A 50 g quadcopter stands on this bottom half of its hollow frame. Datum: floor below the rotor centre, z up, nose −y, mm.
- Upper shell: joint z 14.8; front bar 10.3 wide at y −40.1, waist 30.6, rear arms swept 24°, arm ends Ø13.6 about the motors with a lobe of radius 2.2 round each guard screw, tail to y 40.2. Its Ø2.9 bosses end at z 13.1, at (±27.9,−40.1), (±9.5,−40.1), (±6,35.8), (±26.2,34).
- Motors: Ø7×20 at (±40.1,±40.1), lower end z 5.8, grooved 1.8 wide; two 0.5 leads leave inboard.
- Guard screws: 6.2 outboard of each motor, along its arm. All screws are 1.4 thread-forming with heads Ø2.3×0.8; the flight board's are 4 long.
- Flight board: underside z 14.4, holes (±11,−11.5), (±11,7.5).
- Belly cover: 25.4×41.2 about (0,−2), against z 11; Ø4.3 ears rise at (±11.6,−20), (±11.6,16). A 12.5 wide flex passes here.
- Camera barrel Ø16.9×13.5 at (0,−38.8,14.8), tabs 3×3 to x ±8, y −35.8; light strips 20×4 (lamps ±7.9) at (±24.8,−42.5); power socket 6.6×3.7×18 ending y 39.1 (plug 5.1×2.6).
- 1 m falls; 100,000 yearly.

Motors and boards are laid in from above, so it is an open tray: injection-moulded ABS, 1 mm thick, parted at the joint.

Under each arm end hangs a motor socket. Three ribs stand 0.03 mm into the 7 mm can, a light push fit that the windowed posts take up by springing. A 1.5 mm key enters the motor's groove and sets its angle. A 5 mm wide channel on the inboard side stays open upward, so the leads are laid in view. The windows have 3° of draft and need no slides. Three ribs under each socket form the foot.

Screw heads sink into 2.5 mm wells; shell screws bear 0.9 mm below the bosses. The two cups in the rear arms have a raised rim round the boss, which locates the shells.

Pins in the arms wedge the leads against the wall. Four posts carry the flight board, and an 18.4 × 30.4 mm opening lets the flex through.

The part in build123d (millimetres):

```python
"""Lower shell."""

import functools
from math import cos, radians, sin, sqrt, tan
from build123d import *

DIAGONAL = 113.5
REACH = DIAGONAL / 2 / sqrt(2)  # from the middle to each motor, in x and in y
SWEEP = 24  # of the rear arms
STATIONS = [Location((REACH, -REACH, 0), 0), Location((-REACH, -REACH, 0), 180),  # +x of a station points out along its arm
            Location((-REACH, REACH, 0), 180 - SWEEP), Location((REACH, REACH, 0), SWEEP)]
BELLY, SEAM, DECK = 11, 14.8, 18.7  # heights of the underside, the joint and the top
WALL = 1
RIB = 1
DRAFT = 1.5
SHUT_OFF = 3  # draft where one half of a mould shuts on the other
PLAY = 0.1  # on each side, between mouldings
ARM_W, WAIST_W = 10.3, 30.6
FRONT_BLEND, REAR_BLEND = 9.5, 8.5
BELLY_CHAMFER, DECK_CHAMFER = 1.5, 2
BAR_FRONT = -REACH - ARM_W / 2
REAR_Y, TAIL_Y = 35.3, 40.2
TAIL_ROOT_W, TAIL_W, TAIL_RISE = 21.2, 12.2, 1.1
KEEL_W, KEEL_L = 1.2, 2.2  # the small rib under the plug's mouth
DRUM_D, LOBE_AT, LOBE_R, LOBE_FLANK, LOBE_BLEND = 13.6, 6.2, 2.2, 42, 3
VENT_L, VENT_W, VENT_PITCH = 3.9, 1.2, 2.8
VENT_OUTER_X, VENT_INNER_X, VENT_FRONT_Y, VENT_REAR_Y = 10, 3.5, -35.2, 21.6
TAIL_VENT_X, TAIL_VENT_Y, TAIL_VENT_L, TAIL_VENT_W = 2.4, 27.6, 4.8, 1.6
LIGHT_SLOT_X, LIGHT_SLOT_L, LIGHT_SLOT_W = (17, 32), 4.2, 1.7
BAY_W, BAY_L = 18.4, 30.4  # opening behind the belly cover
CLIP_D, CLIP_GAP, CLIP_BESIDE = 1.2, 1, 3.8  # pins that wedge each pair of leads, on both sides of an arm's screw
LIGHT_CLIP = Location((13.8, -35.6, 0), 45)  # two more for the leads of each light strip
WELL_D, CLEAR_D, PILOT_D = 2.5, 1.6, 1.1
PIN_TAPER = 0.025  # a core pin's draft, on the radius at each end
SCREW_SEAT, GUARD_SCREW_SEAT = 12.2, 13.6  # heights at which the heads bear
BOSS_D, CUP_D, BOSS_JOINT = 2.9, 4.3, 13.1  # each upper boss stands on a cup of the lower shell or on an ear of the belly cover
LOCATOR_D, LOCATOR_H = 5.1, 0.6  # the cups in the rear arms have a rim that locates the shells
FRONT_SCREW_IN, REAR_SCREW_IN = 12.2, 15.2  # along the arm from the motor
NOSE_SCREW_X, TAIL_SCREW = 9.5, (6, 35.8)
REAR_SCREW = (REACH - REAR_SCREW_IN * cos(radians(SWEEP)), REACH - REAR_SCREW_IN * sin(radians(SWEEP)))
SHELL_SCREWS = [(side * x, y) for side in (1, -1) for x, y in ((REACH - FRONT_SCREW_IN, -REACH), (NOSE_SCREW_X, -REACH), TAIL_SCREW, REAR_SCREW)]
MOTOR_D = 7
MOTOR_FOOT = 5.8  # its brush cap stands on the socket's floor
CAP_H = 0.9
SOCKET_Z, WINDOW_TOP, SOCKET_POST = 4.9, 10, 2.1
SOCKET_D = 9.1
SOCKET_ROOT_D = 9.3
BULGE_AT, BULGE_D = 2, 7  # hollow, for the motor's leads
FOOT = [(0, 1.7, 1.2), (3.2, 2.9, 1.7), (SOCKET_Z, 3.2, 1.9)]  # height, length and thickness of each of the three ribs
FOOT_BLEND = 0.35
CRUSH_W, CRUSH_L = 0.6, 3  # seat for the 7 mm can, with a rib on each post of the socket
CAN_GRIP = 0.03  # by which each of these ribs stands into the can: a light push fit that the posts take up by springing
CLOCK_W, CLOCK_H = 1.5, 0.6  # key for the brush cap's groove
POD_Y, POD_D, POD_W, POD_BAND, POD_SIDE_D = -38.8, 16.9, 13.5, 8.2, 13
TAB_Y = 3
TAB_L = 3
TAB_H = 1.5
TAB_OUT = 8
COVER_Y = -2
COVER_SCREW_X, COVER_SCREW_Y, EAR_D = 11.6, 18, 4.3
COVER_SCREWS = [(i * COVER_SCREW_X, COVER_Y + j * COVER_SCREW_Y) for i in (1, -1) for j in (1, -1)]
PLUG_W = 5.1
PLUG_H = 2.6
INLET_W = 6.6
INLET_H = 3.7
INLET_L = 18
INLET_END = TAIL_Y - WALL - PLAY
CRADLE_Y = (23.8, 31.8)
BOARD_T = 0.8
FLIGHT_Z = 14.4
POST_D = 3.3
FLIGHT_SCREWS = [(i * 11, COVER_Y + j * 9.5) for i in (1, -1) for j in (1, -1)]
STRIP_L = 20
STRIP_H = 4
STRIP_X = 24.8
STRIP_Y = -42.5
LOW = (Align.CENTER, Align.CENTER, Align.MIN)
HIGH = (Align.CENTER, Align.CENTER, Align.MAX)


def lean(height, draft=DRAFT):
    """What the draft takes off over a height."""
    return abs(height) * tan(radians(draft))


def both_sides(points):
    points = list(points)
    return [(side * x, *rest) for side in (1, -1) for x, *rest in points]


def level(z):
    return Plane.XY.offset(z)


def skin_z(side, inset=0):
    """Height of the outer face of the upper (1) or lower (-1) shell, or of a face that lies inset inside it."""
    return (DECK if side > 0 else BELLY) - side * inset


def frame_plan(z, inset):
    """The front bar, the waist and the swept rear arms."""
    arm, waist, rear = ARM_W / 2 - inset, WAIST_W / 2 - inset, REAR_Y - inset
    across = Vector(sin(radians(SWEEP)), -cos(radians(SWEEP))) * arm
    ahead, behind = Vector(REACH, REACH) + across, Vector(REACH, REACH) - across
    armpit = ahead.Y - (ahead.X - waist) * tan(radians(SWEEP))
    half = [(REACH, -REACH - arm), (REACH, -REACH + arm), (waist, -REACH + arm), (waist, armpit), (ahead.X, ahead.Y),
            (behind.X, behind.Y), (behind.X - (behind.Y - rear) / tan(radians(SWEEP)), rear)]
    with BuildSketch(level(z)) as plan:
        Polygon(*half, *[(-x, y) for x, y in reversed(half)], align=None)
        for y, radius in ((-REACH + arm, FRONT_BLEND), (armpit, REAR_BLEND)):
            fillet([v for v in plan.vertices() if abs(abs(v.X) - waist) + abs(v.Y - y) < 0.01], radius + inset)
    return plan.sketch


def tail_plan(z, inset):
    flare = (TAIL_ROOT_W - TAIL_W) / 2 / (TAIL_Y - REAR_Y)
    half = [(TAIL_W / 2 + (TAIL_Y - y) * flare - inset * sqrt(1 + flare ** 2), y) for y in (REAR_Y - 4, TAIL_Y - inset)]
    with BuildSketch(level(z)) as plan:
        Polygon(*half, *[(-x, y) for x, y in reversed(half)], align=None)
    return plan.sketch


def drum_plan(z, inset):
    """The round end of an arm, with its screw lobe."""
    apex = LOBE_AT + (LOBE_R - inset) / sin(radians(LOBE_FLANK))
    root = DRUM_D / 4
    with BuildSketch(level(z)) as plan:
        Polygon((root, -(apex - root) * tan(radians(LOBE_FLANK))), (apex, 0), (root, (apex - root) * tan(radians(LOBE_FLANK))), align=None)
        fillet(plan.vertices().sort_by(Axis.X)[-1], LOBE_R - inset)
        Rectangle(2 * DRUM_D, DRUM_D / 2 + 1, mode=Mode.INTERSECT)
        Circle(DRUM_D / 2 - inset)
        fillet([v for v in plan.vertices() if v.X > 0 and abs(v.center().length - DRUM_D / 2 + inset) < 0.01], LOBE_BLEND + inset)
    return plan.sketch


@functools.cache
def hull(side, inset=0):
    """The solid body of one shell, or, with an inset, the room inside it."""
    face = skin_z(side, inset)
    bevel = DECK_CHAMFER if side > 0 else BELLY_CHAMFER
    crease = REAR_Y - bevel - lean(skin_z(side) - SEAM)
    bevel -= inset * (2 - sqrt(2))
    with BuildPart() as tail:
        loft([tail_plan(SEAM, inset), tail_plan(face, inset + lean(face - SEAM))], ruled=True)
        with BuildSketch(Plane.YZ):
            Polygon((crease, face), (TAIL_Y, face - side * TAIL_RISE), (TAIL_Y, face + side), (crease, face + side), align=None)
        extrude(amount=TAIL_ROOT_W, both=True, mode=Mode.SUBTRACT)
    with BuildPart() as drum:
        if inset:
            with Locations((0, 0, (SEAM + face) / 2)):
                Cone(*(DRUM_D / 2 - inset, DRUM_D / 2 - inset - lean(face - SEAM))[::side], abs(face - SEAM))
            with Locations((LOBE_AT, 0, (SEAM + face) / 2)):
                Cone(*(LOBE_R - PLAY, LOBE_R)[::side], abs(face - SEAM) + 1, mode=Mode.SUBTRACT)
        else:
            loft([drum_plan(SEAM, 0), drum_plan(face, lean(face - SEAM))], ruled=True)
    with BuildPart() as body:
        loft([frame_plan(SEAM, inset), frame_plan(face - side * bevel, inset + lean(face - SEAM) / 2),
              frame_plan(face, inset + lean(face - SEAM) + bevel)], ruled=True)
        add(tail.part)
        with Locations(*STATIONS):
            add(drum.part)
    return body.part


def pod_profile(grow):
    """Half the section of the camera pod's barrel, about the x axis."""
    band, flank, top, edge = POD_BAND / 2 + grow / 3, POD_W / 2 + grow, POD_D / 2 + grow, POD_SIDE_D / 2 + grow / 2
    with BuildSketch() as profile:
        with BuildLine():
            Polyline((0, top), (0, 0), (flank, 0), (flank - lean(edge), edge))
            RadiusArc((flank - lean(edge), edge), (band, top), -POD_D / 2)
            Line((band, top), (0, top))
        make_face()
        mirror(about=Plane.YZ)
    return profile.sketch


@functools.cache
def seam_openings():
    """What both shells give up at their seam: the pod's nest, the light slots and the plug's mouth."""
    with BuildPart() as nest:
        revolve(pod_profile(PLAY), Axis.X)
        with Locations((0, TAB_Y)):
            Box(2 * (TAB_OUT + PLAY), TAB_L + 2 * PLAY, 2 * TAB_H + PLAY)
        with Locations((0, -2 * PLAY)):
            Box(POD_W + 3 * PLAY, POD_D / 2, POD_D + 1, align=(Align.CENTER, Align.MAX, Align.CENTER))
    with BuildPart() as openings:
        with Locations((0, POD_Y, SEAM)):
            add(nest.part)
        with BuildSketch(Plane.XZ.offset(-BAR_FRONT)):
            with Locations(*both_sides((x, SEAM) for x in LIGHT_SLOT_X)):
                SlotOverall(LIGHT_SLOT_L, LIGHT_SLOT_W)
        extrude(amount=WALL + 2 * PLAY, both=True)
        with Locations((0, TAIL_Y, SEAM)):
            Box(PLUG_W + 3 * PLAY, 3 * WALL, PLUG_H + 3 * PLAY)
    return openings.part


@functools.cache
def inner_ribs(side):
    """Ribs that both shells carry: the nose walls, the light strips' slots and the power socket's cradle."""
    root = skin_z(side, WALL / 2)
    stand = LOW if side < 0 else HIGH
    with BuildPart() as ribs:
        with Locations(*both_sides([(POD_W / 2 + 1.5 * PLAY + WALL / 2, POD_Y - 0.5, root)])):
            Box(WALL, POD_SIDE_D, abs(SEAM - root), align=stand)
        with Locations(*both_sides((STRIP_X + end * STRIP_L / 2, STRIP_Y - BOARD_T, root) for end in (1, -1))):
            Box(2 * WALL, 3.4, abs(SEAM - root) - LIGHT_SLOT_W / 2 - 3 * PLAY, align=stand)
        with Locations(*both_sides([(STRIP_X, STRIP_Y - BOARD_T / 2, SEAM)])):
            Box(STRIP_L + 3 * PLAY, BOARD_T + 2 * PLAY, STRIP_H + 3 * PLAY, mode=Mode.SUBTRACT)
        with Locations(*[(0, y, root) for y in (*CRADLE_Y, INLET_END - INLET_L - RIB / 2 - PLAY)]):
            Box(INLET_W + 2 * WALL, RIB, abs(SEAM - root) - WALL, align=stand)
        with Locations((0, INLET_END - INLET_L / 2, SEAM)):
            Box(INLET_W + 2 * PLAY, INLET_L + 2 * PLAY, INLET_H + PLAY, mode=Mode.SUBTRACT)
        add(hull(side, WALL / 2), mode=Mode.INTERSECT)
    return ribs.part


def gap_plan(z, post, angles):
    """The sectors between posts that stand 120 degrees apart."""
    apex = post / 2 / sin(radians(60))
    with BuildSketch(level(z)) as plan:
        with Locations(*[Rot(0, 0, angle) for angle in angles]):
            Polygon((apex, 0), *[(apex + MOTOR_D * cos(radians(a)), MOTOR_D * sin(radians(a))) for a in (-60, 0, 60)], align=None)
    return plan.sketch


def foot_plan(z, length, thickness):
    with BuildSketch(level(z)) as plan:
        with PolarLocations(0, 3):
            Rectangle(length, thickness, align=(Align.MIN, Align.CENTER))
        fillet(plan.vertices(), FOOT_BLEND)
    return plan.sketch


@functools.cache
def socket_bore():
    """The seat of the motor's rear end, with its key and ribs, and the channel for its leads."""
    depth = BELLY + WALL + PLAY - MOTOR_FOOT
    channel, grip, wall = BULGE_D / 2 - WALL, MOTOR_D / 2 - CAN_GRIP, MOTOR_D / 2 + 1.5 * PLAY
    with BuildPart() as bore:
        with Locations((0, 0, MOTOR_FOOT)):
            Cone(MOTOR_D / 2 + 0.8 * PLAY, wall, depth, align=LOW)
        with Locations((-BULGE_AT, 0, MOTOR_FOOT)):
            Cone(channel, channel + lean(depth), depth, align=LOW)
        with Locations((0, 0, BELLY + WALL - 0.3)):
            Cone(MOTOR_D / 2 + PLAY, MOTOR_D / 2 + 0.6, 0.5, align=LOW)  # lead-in
        for angle in (0, 120, 240):
            with BuildSketch(Plane.XZ.rotated((0, 0, angle))):
                Polygon((wall, MOTOR_FOOT), (wall, BELLY), (grip, MOTOR_FOOT + CAP_H + CRUSH_L), (grip, MOTOR_FOOT), align=None)
            extrude(amount=CRUSH_W / 2, both=True, mode=Mode.SUBTRACT)
        with BuildSketch(Plane.YZ.offset(wall)) as key:
            with Locations((0, MOTOR_FOOT)):
                Rectangle(CLOCK_W, CLOCK_H, align=(Align.CENTER, Align.MIN))
            chamfer(key.vertices().group_by(Axis.Y)[-1], CLOCK_H / 2)
        extrude(amount=-MOTOR_D / 3, mode=Mode.SUBTRACT)
    return bore.part


@functools.cache
def socket_windows():
    with BuildPart() as windows:
        for angle in (60, -60):
            loft([gap_plan(SOCKET_Z, SOCKET_POST, [angle]), gap_plan(WINDOW_TOP, SOCKET_POST + 2 * lean(WINDOW_TOP - SOCKET_Z, SHUT_OFF), [angle])], ruled=True)
    return windows.part


@functools.cache
def motor_cup():
    """The windowed cup under an arm's end, with its three-ribbed foot."""
    with BuildPart() as socket:
        with Locations((0, 0, SOCKET_Z)):
            Cone(SOCKET_D / 2, SOCKET_ROOT_D / 2, BELLY - SOCKET_Z, align=LOW)
        with Locations((-BULGE_AT, 0, SOCKET_Z)):
            Cone(BULGE_D / 2, BULGE_D / 2 + lean(BELLY - SOCKET_Z), BELLY - SOCKET_Z, align=LOW)
        add(socket_windows(), mode=Mode.SUBTRACT)
        loft([foot_plan(*row) for row in FOOT], ruled=True)
    return socket.part


ARMS = {-1: (STATIONS[0], FRONT_SCREW_IN), 1: (STATIONS[3], REAR_SCREW_IN)}  # front and rear, on the +x side
LEAD_LANE = ARM_W / 2 - WALL - CLIP_GAP / 2 - PLAY / 2  # from the arm's middle; the leads lie along the wall that faces the waist


def clip_places():
    places = [station * Pos(-screw + step, -end * (LEAD_LANE - (CLIP_GAP + CLIP_D) / 2)) for end, (station, screw) in ARMS.items() for step in (CLIP_BESIDE, -CLIP_BESIDE)]
    places += [LIGHT_CLIP * Pos(side * (CLIP_GAP + CLIP_D) / 2, 0) for side in (1, -1)]
    return both_sides((place.position.X, place.position.Y, BELLY + WALL / 2) for place in places)


@functools.cache
def screw_wells():
    """The wells in the lower shell in which the screw heads lie."""
    with BuildPart() as wells:
        for seat, places in ((SCREW_SEAT, SHELL_SCREWS), (GUARD_SCREW_SEAT, [station * Pos(LOBE_AT, 0) for station in STATIONS])):
            with Locations(*places), Locations((0, 0, seat)):
                Cone(WELL_D / 2 + PIN_TAPER, WELL_D / 2 - PIN_TAPER, seat - BELLY + PLAY, align=HIGH)
    return wells.part


floor = BELLY + WALL
with BuildPart() as shell:
    add(hull(-1))
    add(hull(-1, WALL), mode=Mode.SUBTRACT)
    add(inner_ribs(-1))
    with BuildPart() as cups:
        with Locations(*[(x, y, BELLY) for x, y in SHELL_SCREWS]):
            Cone(CUP_D / 2 + lean(BOSS_JOINT - BELLY), CUP_D / 2, BOSS_JOINT - BELLY, align=LOW)
        with Locations(*both_sides([(*REAR_SCREW, BELLY)])):
            Cone(LOCATOR_D / 2 + lean(BOSS_JOINT - BELLY), LOCATOR_D / 2, BOSS_JOINT + LOCATOR_H - BELLY, align=LOW)
        add(hull(-1, WALL / 2), mode=Mode.INTERSECT)
    with Locations(*clip_places()):
        Cone(CLIP_D / 2 + PLAY / 2, CLIP_D / 2 - PLAY, SEAM - BELLY - WALL / 2, align=LOW)
    with Locations(*[(x, y, FLIGHT_Z) for x, y in FLIGHT_SCREWS]):
        Cone(POST_D / 2 + lean(FLIGHT_Z - floor), POST_D / 2, FLIGHT_Z - floor, align=HIGH)
        Cone(PILOT_D / 2 - PIN_TAPER, PILOT_D / 2 + PIN_TAPER, FLIGHT_Z - BELLY, align=HIGH, mode=Mode.SUBTRACT)
        Cone(PILOT_D / 2, PILOT_D / 2 + 0.2, 0.3, align=HIGH, mode=Mode.SUBTRACT)
    with Locations((0, TAIL_Y - PLAY, BELLY + TAIL_RISE + 0.2)):
        Cylinder(KEEL_W / 2, KEEL_L, rotation=(90, 0, 0), align=LOW)
    with Locations(*STATIONS):
        add(motor_cup())
        add(socket_bore(), mode=Mode.SUBTRACT)
    add(seam_openings(), mode=Mode.SUBTRACT)
    add(screw_wells(), mode=Mode.SUBTRACT)
    with Locations(*both_sides([(*REAR_SCREW, BOSS_JOINT)])):
        Cone(BOSS_D / 2 + PLAY, BOSS_D / 2 + 2 * PLAY, LOCATOR_H, align=LOW, mode=Mode.SUBTRACT)
    with BuildSketch(level(BELLY)):
        with Locations(*SHELL_SCREWS, *[station * Pos(LOBE_AT, 0) for station in STATIONS]):
            Circle(CLEAR_D / 2)
        with Locations(*COVER_SCREWS):
            Circle(EAR_D / 2 + PLAY)
    extrude(amount=SEAM - BELLY, mode=Mode.SUBTRACT)
    with BuildSketch(level(BELLY)):
        outer = [(VENT_OUTER_X, first + k * VENT_PITCH) for first in (VENT_FRONT_Y, VENT_REAR_Y) for k in range(4)]
        inner = [(VENT_INNER_X, y) for y in (VENT_FRONT_Y + 2 * VENT_PITCH, VENT_FRONT_Y + 3 * VENT_PITCH, VENT_REAR_Y)]
        with Locations(*both_sides(outer + inner)):
            SlotOverall(VENT_L, VENT_W)
        with Locations(*both_sides([(TAIL_VENT_X, TAIL_VENT_Y)])):
            RectangleRounded(TAIL_VENT_W, TAIL_VENT_L, 0.5)
        with Locations((0, COVER_Y)):
            RectangleRounded(BAY_W, BAY_L, 1)
    extrude(amount=floor - BELLY, mode=Mode.SUBTRACT)

result = shell.part
```
